A robot's battery slides out sideways at the left rear. One removable part must lock it in and replace the frame's missing cover fixings there.

I measure outward from the centre plane, rearward from the axle line and up from the floor. Two steel runners, tops at 45 mm, have M6 threads at (479, 160) and (479, 300). The battery's side is 468 out; its rear corner is cut at 45 degrees from (468, 410) to (428, 450). Its steel flange, 3 mm thick with its underside at 65, lies over both threads and shares their screws.

The covers need M5 threads, all 54 high: at (495.5, 130) and (495.5, 290), facing outward, and at (484, 421), facing outward and 8 degrees to the rear. The battery weighs 17 kg, with its middle 287 rearward; reckon with 500 N sideways in a bump. Fitters take the part out at every battery change. 500 a year.

The gap between runner and battery flange is 20 mm, so the bar is 20 mm plate and fills it. Two M6 screws pass flange and bar into the runners. They clamp everything at once, and a battery change costs two screws here. The battery's middle lies at 287, close to the rear screw, so a 500 N bump puts 500 x 127 / 140 = 454 N on that one and 46 N on the other. Tightened to 9 kN, an M6 grips with about 900 N at a friction of 0.1, so it holds.

I choose 6061-T6: it needs no paint, and at about 0.4 kg it is easy to handle. The outline is laser-cut; the holes are drilled and tapped in a jig, since the cover threads enter from the edge.

In plan the bar is 25 mm wide, with its outer edge at 495.5 mm where the flank cover sits. Toward the rear it turns in, with a flat land at 8 degrees for the corner cover. Its inner edge follows the battery's cut corner, about 2 mm clear.

The M5 threads are 10 mm deep, twice the screw's diameter, because aluminium threads wear when covers come off often.

CAD program (CadQuery, mm):

```python
"""Battery bar, drawn half a turn round from its place: x is outward, but rearward is -y; z = 0 lies on the runners, 45 above the floor."""

import math
import cadquery as cq


def sin(angle):
    return math.sin(math.radians(angle))


def cos(angle):
    return math.cos(math.radians(angle))


def tan(angle):
    return math.tan(math.radians(angle))


def polar(radius, angle, centre=(0, 0)):
    return centre[0] + radius * cos(angle), centre[1] + radius * sin(angle)


PANEL_R = 651
PANEL_WALL = 3
PANEL_SCREW_X, PANEL_SCREW_Z, FLANK_SCREW_Z = 200, 60, 54
SKIRT_SCREWS_Y, CORNER_SCREW_Y = (-130, -290), -421
RAIL_R = PANEL_R - PANEL_WALL
RAIL_X = 495.5
RAIL_END = -100
RAIL_PLAN = [(RAIL_R, 47, 8), (12, 82, None), (250, 90, 0)]
BASE_Z, BASE_T = 25, 5
FLOOR = BASE_Z + BASE_T
BATTERY, BATTERY_AT, BATTERY_CORNER = (220, 326, 120), (-358, 287), 40
RUNNER, RUNNERS = (180, 20, 15), [(-398, 160), (-398, 300), (-388, 405)]
BAR_W, BAR_H, BAR_Y, BAR_LAND = 25, 20, (120, 300), (40, -11)    # it locks the battery in, and carries the screws of a skirt and a panel's corner
BATTERY_BAR_Z = FLOOR + RUNNER[2]
RUNNER_SCREW = (-81, 0)
BATTERY_SCREWS = [(x + RUNNER_SCREW[0], y) for x, y in RUNNERS[:2]]


def plan_runs(plan, half_width, end_y):
    """An outline's right half as (radius, start point, heading, heading reached, straight run); the open runs are worked out."""
    def walk(free):
        point, heading, runs = (0, -plan[0][0]), 0, []
        for radius, reached, straight in plan:
            straight = free if straight is None else straight
            runs.append([radius, point, heading, reached, straight])
            centre = polar(radius, heading + 90, point)
            point, heading = polar(straight, reached, polar(radius, reached - 90, centre)), reached
        return runs, point
    slant = next(reached for _, reached, straight in plan if straight is None)
    runs, end = walk((half_width - walk(0)[1][0]) / cos(slant))
    runs[-1][4] = end_y - end[1]
    return runs


def radial(angle, radius, z):
    """The plane that looks outward at an angle to the right of the nose; its y is up."""
    return cq.Plane((radius * sin(angle), -radius * cos(angle), z), (cos(angle), sin(angle), 0), (sin(angle), -cos(angle), 0))


def rail_tabs():
    """Planes on the rail's outer face where the covers are screwed on: two at the nose, two at the corners, four on the flanks."""
    _, point, heading, reached, _ = plan_runs(RAIL_PLAN, RAIL_X, RAIL_END)[2]
    corner_x = point[0] + (CORNER_SCREW_Y - point[1]) / tan(heading)
    nose = math.degrees(math.asin(PANEL_SCREW_X / PANEL_R))
    return ([radial(side * nose, RAIL_R, PANEL_SCREW_Z) for side in (-1, 1)]
            + [cq.Plane((side * corner_x, CORNER_SCREW_Y, FLANK_SCREW_Z), (cos(heading), side * sin(heading), 0), (side * sin(heading), -cos(heading), 0)) for side in (-1, 1)]
            + [cq.Plane((side * RAIL_X, y, FLANK_SCREW_Z), (0, side, 0), (side, 0, 0)) for side in (-1, 1) for y in SKIRT_SCREWS_Y])


RAIL_TABS = rail_tabs()


def spots(place, points):
    """Points of a piece's own plane, as x and y of the product."""
    return [place.toWorldCoords(p).toTuple()[:2] for p in points]


BAR_TABS = RAIL_TABS[3:4] + RAIL_TABS[6:]
BAR_SCREWS = [(-x, -y) for x, y in BATTERY_SCREWS]
BAR_TAPS, BAR_THREAD = [cq.Plane(tab.origin - cq.Vector(0, 0, BATTERY_BAR_Z), tab.xDir, tab.zDir) for tab in BAR_TABS], 10


def bar_outline():
    """It has a land for the flank cover and one for the corner cover; its end reaches into the battery's cut corner."""
    inside, corner = RAIL_X - BAR_W, BATTERY_AT[1] + BATTERY[1] / 2 - BATTERY_CORNER
    land, end = spots(BAR_TABS[0], [(along, 0, 0) for along in BAR_LAND])
    return [(inside, -BAR_Y[0]), (inside, -corner), (inside + corner + end[1], end[1]), end, land, (RAIL_X, -BAR_Y[1]), (RAIL_X, -BAR_Y[0])]


bar = (
    cq.Workplane("XY")
    .polyline(bar_outline()).close()
    .extrude(BAR_H)
    .faces(">Z").workplane(origin=(0, 0, 0))
    .pushPoints(BAR_SCREWS)
    .hole(6.6)
)
for tap in BAR_TAPS:
    mouth = cq.Workplane(tap).workplane(offset=1)
    bar = bar.cut(mouth.circle(5 / 2).extrude(-(BAR_THREAD + 1)))
    bar = bar.cut(mouth.circle(4.2 / 2).extrude(-(BAR_THREAD + 4)))

result = bar
```
